Warm air from a robot's computer leaves through holes in both flanks of its plastic cowl. Each group of holes needs a guard that the public can't reach through.

- Three round openings, 45 mm across, in a row 52 mm apart; the middle one is the datum.
- Four M5 button-head screws at ±78 mm along the row and ±48 mm across it.
- The flank is flat for 200 by 140 mm round the datum.
- At least 2,000 mm² must stay open for air on each flank.
- No finger may pass.
- Splashes, cleaning agents and passing luggage.
- 400 a year.

A flat plate is enough here, so it is laser-cut from 2 mm aluminium 5052, tumbled to take the edge off every slot, and powder-coated. It needs no fold, since the flank is flat and the screws pull it down at all four corners.

The slots are 5 mm wide, too narrow for a finger, and 44 mm long, which nearly spans a 45 mm opening. They stand in three columns at the openings' 52 mm spacing, with 10 mm from slot to slot, so 5 mm bars remain. About 810 mm² of each opening stays free, or 2,430 mm² in all. The top and bottom rows lie over the cowl's solid wall and pass no air.

At 176 × 115 mm with 8 mm corner radii, the plate leaves about 7 mm from each 5.5 mm screw hole to its edges.

The model, in build123d:

```python
"""Grille."""

import math
from build123d import *

CUT = Mode.SUBTRACT
GRILLE_SIZE = (176, 115)
GRILLE_SCREWS = (78, 48)


def sin(angle):
    return math.sin(math.radians(angle))


def tan(angle):
    return math.tan(math.radians(angle))


def grid(us, vs):
    return [(u, v) for u in us for v in vs]


def rect(u0, u1, v0, v1, r=0):
    return [(u0, v0, r), (u1, v0, r), (u1, v1, r), (u0, v1, r)]


def outline(corners):
    """A sketch through corners (u, v) or (u, v, radius)."""
    points, ends = [Vector(*c[:2]) for c in corners], []
    with BuildSketch() as sketch:
        with BuildLine():
            for k, (corner, point) in enumerate(zip(corners, points)):
                back, on = (points[k - 1] - point).normalized(), (points[(k + 1) % len(points)] - point).normalized()
                radius, half = corner[2] if corner[2:] else 0, back.get_angle(on) / 2
                ends.append((point + back * radius / tan(half), point + on * radius / tan(half)))
                if radius:
                    ThreePointArc(ends[k][0], point + (back + on).normalized() * (radius / sin(half) - radius), ends[k][1])
            for k in range(len(ends)):
                if (ends[k][0] - ends[k - 1][1]).length > 1e-6:
                    Line(ends[k - 1][1], ends[k][0])
        make_face()
    return sketch.sketch


def across(axis, lo, hi):
    """The sketch plane square to an axis: (y, z) across x, (x, z) across y, (x, y) across z."""
    lo, hi = sorted((lo, hi))
    return axis.offset(lo) if isinstance(axis, Plane) else {"x": Plane.YZ.offset(lo), "y": Plane.XZ.offset(-hi), "z": Plane.XY.offset(lo)}[axis]


def prism(axis, lo, hi, corners, mode=Mode.ADD):
    plane = across(axis, lo, hi)
    return extrude(plane * outline(corners), abs(hi - lo), dir=plane.z_dir, mode=mode)


def block(x0, x1, y0, y1, z0, z1, r=0, mode=Mode.ADD):
    return prism("z", z0, z1, rect(x0, x1, y0, y1, r), mode)


def rounds(axis, lo, hi, d, spots=((0, 0),), mode=Mode.ADD):
    with BuildSketch(across(axis, lo, hi)) as sketch:
        with Locations(*spots):
            Circle(d / 2)
    return extrude(sketch.sketch, abs(hi - lo), mode=mode)


def holes(axis, lo, hi, d, spots=((0, 0),)):
    return rounds(axis, lo, hi, d, spots, CUT)


def slots(axis, lo, hi, long, wide, spots=((0, 0),), turn=0, mode=CUT):
    with BuildSketch(across(axis, lo, hi)) as sketch:
        with Locations(*spots):
            SlotOverall(long, wide, rotation=turn)
    return extrude(sketch.sketch, abs(hi - lo), mode=mode)


def corners(u, v, centre=(0, 0)):
    return grid((centre[0] - u, centre[0] + u), (centre[1] - v, centre[1] + v))


with BuildPart() as part:
    block(-GRILLE_SIZE[0] / 2, GRILLE_SIZE[0] / 2, -GRILLE_SIZE[1] / 2, GRILLE_SIZE[1] / 2, 0, 2, 8)
    slots("z", 0, 2, 44, 5, grid((-52, 0, 52), range(-30, 31, 10)))
    holes("z", 0, 2, 5.5, corners(*GRILLE_SCREWS))

result = part.part
```
